- Wet wiping pad under the tail of a round robot; taken off and washed by the user.
- Datum: the body's centre; y is rearward.
- Body radius: 170 mm. The pad must not widen the robot's turning circle.
- Mop plate above: flat underside 4 mm from the floor, its edge an arc of 168 mm radius about y -4. Ahead of y 63 it ramps upward to climb sills.
- Three hook-tape patches on the plate, 50 x 20 mm, at (±95, 77) and (0, 135). Loop patches of the same size, separate pieces, are sewn to the pad's top to meet them.
- Water drips from four holes at y 101.6, x ±32 and ±96.
- A parked robot backs into a dock plate cut to a 171.8 mm arc about y -4.
- Dragged at 0.3 m/s over damp, gritty floors.
- 100,000 a year with the robots, spares apart.

The pad should wipe as wide as the body allows, spread water from four points and survive washing. Quilted microfibre does both, and a steel-rule die cuts it flat in one stroke. The die also cuts the quilting's threads, though, and a raw edge frays in the wash, so the pad is overlocked all round in polyester thread. The die cuts the blank 0.5 mm inside the finished outline, which leaves room for the thread, and the seam is sewn tight enough to stay within the pad's thickness. At 4 mm the pad fills the space under the plate.

Its rear edge is an arc of 171.5 mm radius about y -4. That stands 3.5 mm beyond the plate, so the cloth wipes past the plate's edge, and it still clears the dock plate by 0.3 mm. The front edge is straight at y 63, where the plate's ramp ends, so a sill meets the ramp before the cloth. Left sharp, the front corners would lie √(158² + 63²) = 170 mm from the centre, just on the body's circle; rounded to 7 mm, they stay inside it. This gives a wiping width of about 308 mm and an area of some 238 cm².

The part in build123d (millimetres):

```python
"""Mop pad."""

import math
from build123d import *

MOP_FRONT = 63
MOP_R = 171.5
MOP_Y = -4
PAD_T = 4


def mop_plan(inset, front=MOP_FRONT):
    radius = MOP_R - inset
    half = math.sqrt(radius**2 - (front - MOP_Y) ** 2)
    with BuildSketch() as plan:
        with BuildLine():
            Line((-half, front), (half, front))
            ThreePointArc((half, front), (0, MOP_Y + radius), (-half, front))
        make_face()
        fillet(plan.vertices(), 7 - inset)
    return plan.sketch


with BuildPart() as pad:
    extrude(mop_plan(0), PAD_T, dir=(0, 0, 1))  # finished size, with the overlocked edge inside it

result = pad.part
```
